Sixteen clamps, 200 apart, hold the punches under our press brake's ram. Design their body. Datum: the ram's lower edge on the bend line, y toward the operator, z up. The ram's underside runs from y -25 to 7; above it a face at y 7, 45 high, can be tapped. Under the ram lies a wedge, 150 long, 27 deep and 20 high at its middle, with 2 % slope. An M6 screw at z -10 holds it; it slides 20 either way to trim the height. The punch's shoulder, y -7 to 7, bears at z -120, and its 13 x 30 tang stands at y 7 to 20. In front a jaw presses the tang by a central M10 lever at z -72, with sprung M6 shoulder screws at x ±52. Full-length bends put 1005 / 16 = 63 kN on each clamp. Blackened steel. 4800 a year.

The pressing force should run straight from punch to wedge to ram, and the screws should only hang the clamp. So the body's main part stands under the ram, with a top that slopes 2 % to match the wedge. A 13 mm tab rises in front, against the ram's face.

Beside the tang 27 mm of depth is left: 63,000 / (27 x 150) = 16 N/mm2, plus 22 because the shoulder lies 6.5 mm off that section's middle. C45 carries this easily. The body is sawn from flat bar, milled and blackened.

The tang's recess is 31 high, so 1 mm stays free and the shoulder bears. The tab's two slots give the M10 screws 3 mm of height; the wedge needs 0.8. The wedge's M6 screw is held in the tab at z -10, so 20 mm of slide move it 0.4 up or down in the wedge's own level slot. That slot is still drawn 6.6 high, which leaves it only 0.3 and jams the wedge at 15 mm. So the wedge's designer is asked for one 7 high, which leaves 0.5; it must be changed before the clamps are built. The width of 150 leaves 50 between clamps, enough for two wedges pushed 20 toward each other. The lever's M10 thread goes right through. Pockets 14 wide and 10 deep hold the jaw's springs.

The part in build123d (millimetres):

```python
"""Clamp body."""

from functools import cache
from build123d import *

X, Y, Z = Vector(1, 0, 0), Vector(0, 1, 0), Vector(0, 0, 1)
SIDES = (-1, 1)
PITCH = {3: 0.5, 4: 0.7, 5: 0.8, 6: 1, 8: 1.25, 10: 1.5, 12: 1.75, 16: 2, 20: 2.5, 24: 3}
TANG_BACK, TANG_W, TANG_H = 7, 13, 30
TANG_FRONT = TANG_BACK + TANG_W
CLAMP_W = 150
CLAMP_H = 120
WEDGE_H = 20
WEDGE_SLOPE = 0.02
CLAMP_BACK = -20
CLAMP_TAB = 40
CLAMP_BEVEL = 5
SPRING_POCKET = 10
TAB_SLOT = (2, 11)
CLAMP_BOLTS, JAW_SCREWS, LEVER_Z = [(s * 45, 22) for s in SIDES], [s * 52 for s in SIDES], 48 - CLAMP_H


def at(point, z=Z, x=None):
    """A place whose own z, and x if given, point these ways."""
    z = Vector(z)
    return Location(Plane(origin=point, x_dir=(X if abs(z.X) < 0.9 else Y) if x is None else x, z_dir=z))


def outline(points):
    """A face from corners (u, v) or (u, v, radius)."""
    with BuildSketch() as sketch:
        Polygon(*[p[:2] for p in points], align=None)
        for u, v, radius in (p for p in points if len(p) > 2):
            fillet(sketch.vertices().sort_by_distance((u, v, 0))[0], radius)
    return sketch.face()


def oblong(length, width, centre=(0, 0), angle=0):
    with BuildSketch() as sketch:
        with Locations(centre):
            SlotOverall(length, width, rotation=angle)
    return sketch.face()


def along_x(face, x0, x1, mode=Mode.ADD):
    """Extrudes a face drawn in (y, z)."""
    extrude(Plane.YZ.offset(x0) * face, x1 - x0, dir=X, mode=mode)


def along_y(face, y0, y1, mode=Mode.ADD):
    """Extrudes a face drawn in (x, z)."""
    extrude(Plane.XZ.offset(-y0) * face, y1 - y0, dir=Y, mode=mode)


def boss(points, way, d, length, mode=Mode.ADD):
    with Locations(*[at(p, way) for p in points]):
        Cylinder(d / 2, length, align=(Align.CENTER, Align.CENTER, Align.MIN), mode=mode)


def drill(points, way, d, depth):
    boss(points, way, d, depth, Mode.SUBTRACT)


def counterbore(points, way, d, depth, head, sunk):
    drill(points, way, d, depth)
    drill(points, way, head, sunk)


def tap(points, way, d, depth):
    """Blind tapped holes; the core hole goes three pitches further."""
    counterbore(points, way, round(d - PITCH[d], 1), depth + 3 * PITCH[d], d, depth)


def wedge_line(x):
    return x, x * WEDGE_SLOPE - WEDGE_H


@cache
def make_clamp_body():
    """Euro clamp, from the ram's lower edge on the bend line."""
    half, roof = CLAMP_W / 2, TANG_H + 1 - CLAMP_H
    with BuildPart() as body:
        along_x(outline([(CLAMP_BACK, CLAMP_BEVEL - CLAMP_H), (CLAMP_BACK + CLAMP_BEVEL, -CLAMP_H), (TANG_BACK, -CLAMP_H), (TANG_BACK, roof), (TANG_FRONT, roof),
                         (TANG_FRONT, CLAMP_TAB), (CLAMP_BACK, CLAMP_TAB)]), -half, half)
        along_y(outline([wedge_line(-half), wedge_line(half), (half, CLAMP_TAB), (-half, CLAMP_TAB)]), CLAMP_BACK, TANG_BACK, Mode.SUBTRACT)
        for centre in CLAMP_BOLTS:
            along_y(oblong(sum(TAB_SLOT), TAB_SLOT[1], centre, 90), TANG_BACK, TANG_FRONT, Mode.SUBTRACT)
        drill([(0, TANG_FRONT, LEVER_Z)], -Y, 10, 40)
        drill([(x, TANG_FRONT, LEVER_Z) for x in JAW_SCREWS], -Y, 14, SPRING_POCKET)
        tap([(x, TANG_FRONT - SPRING_POCKET, LEVER_Z) for x in JAW_SCREWS], -Y, 6, 13)
        drill([(0, TANG_BACK, -WEDGE_H / 2)], Y, 6, TANG_W)
    return body.part


result = make_clamp_body()
```
